- A hand swings this part through 14° to lock a gripper to a robot.
- Datum: its underside and axis, in the open position.
- It turns on a 131.9 mm pilot, in a 6.0 mm gap under a lip of 70 mm radius whose root radius is 1.5 mm.
- Six pins enter from above at 84 mm radius, from 45°: neck 14.5 mm, head 19.94 mm. They arrive up to 1.7 mm short of home; once home, the heads' shoulders overlap the underside by 0.08 mm.
- Clamp wanted: about 900 N in all, springy enough to bear 0.04 mm of size scatter. Worst pin load 2,515 N.
- A 4 mm stop pin stands at 95 mm radius, 201.5°. When locked, a 2.5 mm latch pin drops 3.2 mm into the rim at 22.5°.
- When locked with no gripper on, it must uncover six fixing holes in the robot-side body below it: 14.5 mm wide, at 89 mm radius, from 15°.
- A hand grip is screwed on with three M4 at 110, 125 and 140 mm radius, at -22°.
- 600 a year, greased, 5 to 60 °C.

Pin heads scrape along this ring under load, so it needs a hard face that is also flat. Ready-hardened 450 HB plate gives both without quenching. It is laser-cut, ground on both sides to 5.8 mm, milled and nickel plated.

Each keyhole opens 23.5 mm for the head and narrows to 15.5 mm for the neck. A 12° ramp, 7.5 mm long, draws the pin in by 1.6 mm; a cam then adds 0.11 mm over 5.5 mm, too shallow to slide back.

Only the slot's outer flank clamps, because there the ring can dish over the lip. At an estimated 11,000 N/mm, 0.08 mm of bend gives 880 N. The stiffer inner flank is cut 0.11 mm deeper and bears only when a load lifts the pins.

The bore's upper edge has a 1.5 mm chamfer to clear the lip's root. The rim's notch is 3.2 mm wide, 0.35 mm free on each side of the latch pin.

CAD program (build123d, mm):

```python
"""Lock ring. The side toward the body lies on z = 0."""

import math
from build123d import *

M4_CLEAR = 4.5
FIXINGS, FIXING_R, FIXING_ANGLE = 6, 89, 15
FIXING_CBORE_D = 14.5
PINS, PIN_R, PIN_ANGLE = 6, 84, 45
RING_D, RING_T, RING_EDGE = 199.6, 5.8, 0.3
RING_BORE_PLAY = 0.2  # the coats take 0.04, and the aluminium pilot grows 0.06 more than the ring at 60 C
SWING = 14
KEYHOLE_D, KEYHOLE_SLOT, KEYHOLE_BLEND = 23.5, 15.5, 2
STOP_R, STOP_ANGLE, STOP_SLOT = 95, 201.5, 4.2
NOTCH_W, NOTCH_DEPTH = 3.2, 4
NOTCH_CORNER = 1.3
LEVER_ANGLE, TAB_W, TAB_BLEND = -22, 15, 6
RAMP_MOUTH, RAMP_L, RAMP_ANGLE = 6, 7.5, 12  # degrees from the entry to the slot's mouth, the ramp's length from there, its slope
RAMP_W, CAM_L, CAM_RISE, CAM_R = 23, 5.5, 0.11, 89.5  # the width of both, the cam's length and rise, and the radius at which it begins
RELIEF_DEPTH, RELIEF_PAST = 0.11, 3  # and degrees by which the relief runs past the slot
LIP_ROOT = 1.5
PILOT_SEAT_D = 132
PILOT_D = PILOT_SEAT_D - 0.1
RING_BORE_D = PILOT_D + RING_BORE_PLAY
GRIP_R = 110
GRIP_SCREWS, GRIP_PITCH = 3, 15
TAB_END_R = GRIP_R + (GRIP_SCREWS - 1) * GRIP_PITCH
LATCH_ANGLE = 22.5
LOW = (Align.CENTER, Align.CENTER, Align.MIN)


def polar(r, angle):
    return r * math.cos(math.radians(angle)), r * math.sin(math.radians(angle))


def above(z):
    return Pos(0, 0, z)


def spaced(count, first=0):
    return [first + k * 360 / count for k in range(count)]


def rounds(builder, d):
    """The circular edges of that diameter, from the lowest up."""
    return builder.edges().filter_by(GeomType.CIRCLE).filter_by(lambda e: abs(2 * e.radius - d) < 0.01).sort_by(Axis.Z)


def ring_outline(notched=True):
    """The ring's rim, with the lever's tab and the latch's notch."""
    with BuildSketch() as outline:
        Circle(RING_D / 2)
        with PolarLocations(TAB_END_R / 2, 1, LEVER_ANGLE):
            SlotCenterToCenter(TAB_END_R, TAB_W)
        fillet(outline.vertices().sort_by_distance((*polar(RING_D / 2, LEVER_ANGLE), 0))[:2], TAB_BLEND)
        if notched:
            with PolarLocations(RING_D / 2, 1, LATCH_ANGLE - SWING):
                RectangleRounded(2 * NOTCH_DEPTH, NOTCH_W, NOTCH_CORNER, mode=Mode.SUBTRACT)
    return outline.sketch


def keyhole():
    """One keyhole with its entry on the X axis."""
    with BuildSketch() as shape:
        with BuildLine():
            path = CenterArc((0, 0), PIN_R, -SWING, SWING)
        SlotArc(path, KEYHOLE_SLOT)
        with Locations((PIN_R, 0)):
            Circle(KEYHOLE_D / 2)
        corners = [v for v in shape.vertices() if v.Y < -1 and abs(math.hypot(v.X - PIN_R, v.Y) - KEYHOLE_D / 2) < 0.01]
        fillet(corners, KEYHOLE_BLEND)
    return shape.sketch


def stop_slot():
    with BuildSketch() as shape:
        with BuildLine():
            path = CenterArc((0, 0), STOP_R, STOP_ANGLE - SWING, SWING)
        SlotArc(path, STOP_SLOT)
    return shape.sketch


def along_keyhole(inner, outer, past=0):
    """A band between two radii, from a keyhole's entry to its far end."""
    with BuildSketch() as shape:
        with BuildLine():
            path = CenterArc((0, 0), (inner + outer) / 2, -SWING - past, SWING + past)
        SlotArc(path, outer - inner)
    return shape.sketch


RAMP_DRAW = CAM_RISE + RAMP_L * math.tan(math.radians(RAMP_ANGLE))


def relief():
    return along_keyhole(PIN_R - KEYHOLE_D / 2, CAM_R, RELIEF_PAST)


def ramp_pocket():
    """What is cut from the ring's underside at the keyhole whose entry is on the X axis."""
    band, inner_flank = along_keyhole(PIN_R - RAMP_W / 2, PIN_R + RAMP_W / 2), relief()
    with BuildPart() as ramp:
        with BuildSketch(Plane.YZ.rotated((0, 0, -RAMP_MOUTH))):
            Polygon((-RAMP_L - CAM_L, 0), (RAMP_L, 0), (RAMP_L, RAMP_DRAW), (0, RAMP_DRAW), (-RAMP_L, CAM_RISE), align=None)
        extrude(amount=RING_D / 2)
        extrude(band, amount=RING_T, mode=Mode.INTERSECT)
    with BuildPart() as pocket:
        with Locations(above(RELIEF_DEPTH)):
            add(ramp.part)
        Cylinder(PIN_R, RING_T, align=LOW, mode=Mode.INTERSECT)
        extrude(inner_flank, amount=RELIEF_DEPTH)
        add(ramp.part)
    return pocket.part


ACCESS_ANGLES = spaced(FIXINGS, FIXING_ANGLE - SWING)  # over the fixing holes once the ring is locked
TAB_HOLES = [polar(GRIP_R + k * GRIP_PITCH, LEVER_ANGLE) for k in range(GRIP_SCREWS)]

outline, opening, slot, pocket = ring_outline(), keyhole(), stop_slot(), ramp_pocket()
with BuildPart() as ring:
    with BuildSketch():
        add(outline)
        Circle(RING_BORE_D / 2, mode=Mode.SUBTRACT)
        with Locations(*[Rot(0, 0, a) for a in spaced(PINS, PIN_ANGLE)]):
            add(opening, mode=Mode.SUBTRACT)
        with Locations(*[polar(FIXING_R, a) for a in ACCESS_ANGLES]):
            Circle(FIXING_CBORE_D / 2, mode=Mode.SUBTRACT)
        add(slot, mode=Mode.SUBTRACT)
        with Locations(*TAB_HOLES):
            Circle(M4_CLEAR / 2, mode=Mode.SUBTRACT)
    extrude(amount=RING_T)
    # The bore's upper edge clears the root of the collar's lip
    chamfer(rounds(ring, RING_BORE_D)[-1], LIP_ROOT)
    levels = ring.edges().group_by(Axis.Z)
    chamfer(levels[0] + levels[-1] - rounds(ring, FIXING_CBORE_D)[:FIXINGS] - rounds(ring, RING_BORE_D + 2 * LIP_ROOT), RING_EDGE)
    with Locations(*[Rot(0, 0, a) for a in spaced(PINS, PIN_ANGLE)]):
        add(pocket, mode=Mode.SUBTRACT)

result = ring.part
```
